The last station of a lamination tool cuts a 51 mm rotor out of 0.5 mm strip, and this ring is the die that does it. Take its axis as the datum, with x against the strip's travel.

It drops from above into a 78 mm bore and stands on another ring, bored 50.98 mm, whose top lies 15 mm under the die face. That lower ring alone should grip the blanks. Rails lap over the rim beyond y ±33 and hold it down.

Pilots 5 mm in diameter come down at (±26.5, ±22.3). A dimple 4 × 1.2 mm and 0.4 deep, already pressed into the strip, lands at (35, 0). An 8 mm m6 dowel stands upright at (−39, 0) to keep the ring from turning. Cutting force is 32 kN, and sharpening takes 1 mm off the top in all. Ten a year.

This edge is 160 mm long and cuts on every stroke, so I make it tungsten carbide, wire-cut from a sintered blank. Rim, land and taper are then ground in one clamping, which keeps the cutting edge true to the seat.

The bore is 51 mm over a 3 mm land, of which 2 mm survives sharpening. Below that it opens by 0.05 mm a side, so the blanks run free until they reach the ring underneath. The rim is 77.996 mm, a hand push fit, and the wall is 13.5 mm.

Pilot holes are 5.1 mm and leave 6.6 mm of carbide toward the bore, but only 1.8 mm toward the rim. A 6 mm pocket, 2 mm deep, takes the dimple, and 1 mm of it is left at the end of the ring's life. Half a round notch in the rim fits the dowel. Without it the ring could turn, and pilots and dimple would strike solid carbide.

CAD program (FreeCAD, mm):

```python
"""Blanking ring. It stands on the choke ring, in the same bore of the die plate. The exit rails lap over its rim and hold both down."""

import FreeCAD as App
import Part
from FreeCAD import Vector


def pairs(xs, y):
    """Places on both sides of the strip."""
    return [(x, side * y) for x in xs for side in (-1, 1)]


PITCH = 53
ROTOR_D = 51
PILOT_D = 5
PILOT_Y = 22.3
PILOT_ROOM = PILOT_D + 0.1  # the holes that the pilots enter
STATION_PILOTS = pairs((-PITCH / 2, PITCH / 2), PILOT_Y)
DIMPLE_R = 18
SLIP = 0.012
RING_PLAY = 0.004
LAND = 3
RING_OD, KEY_D, RING_REST_D, RING_REST_DEPTH = 78, 8, 6, 2
RING_REST_X = PITCH - DIMPLE_R
RING_T, RING_TAPER = 15, 0.05  # under its land the ring's bore opens by this a side

ring = Part.makeCylinder((RING_OD - RING_PLAY) / 2, RING_T)
ring = ring.cut(Part.makeCone(ROTOR_D / 2 + RING_TAPER, ROTOR_D / 2, RING_T - LAND))
ring = ring.cut(Part.makeCylinder(ROTOR_D / 2, LAND, Vector(0, 0, RING_T - LAND)))
for x, y in STATION_PILOTS:
    ring = ring.cut(Part.makeCylinder(PILOT_ROOM / 2, RING_T, Vector(x, y, 0)))
ring = ring.cut(Part.makeCylinder((KEY_D + SLIP) / 2, RING_T, Vector(-RING_OD / 2, 0, 0)))
ring = ring.cut(
    Part.makeCylinder(RING_REST_D / 2, RING_REST_DEPTH, Vector(RING_REST_X, 0, RING_T - RING_REST_DEPTH))
)

result = ring
Part.show(result)
```
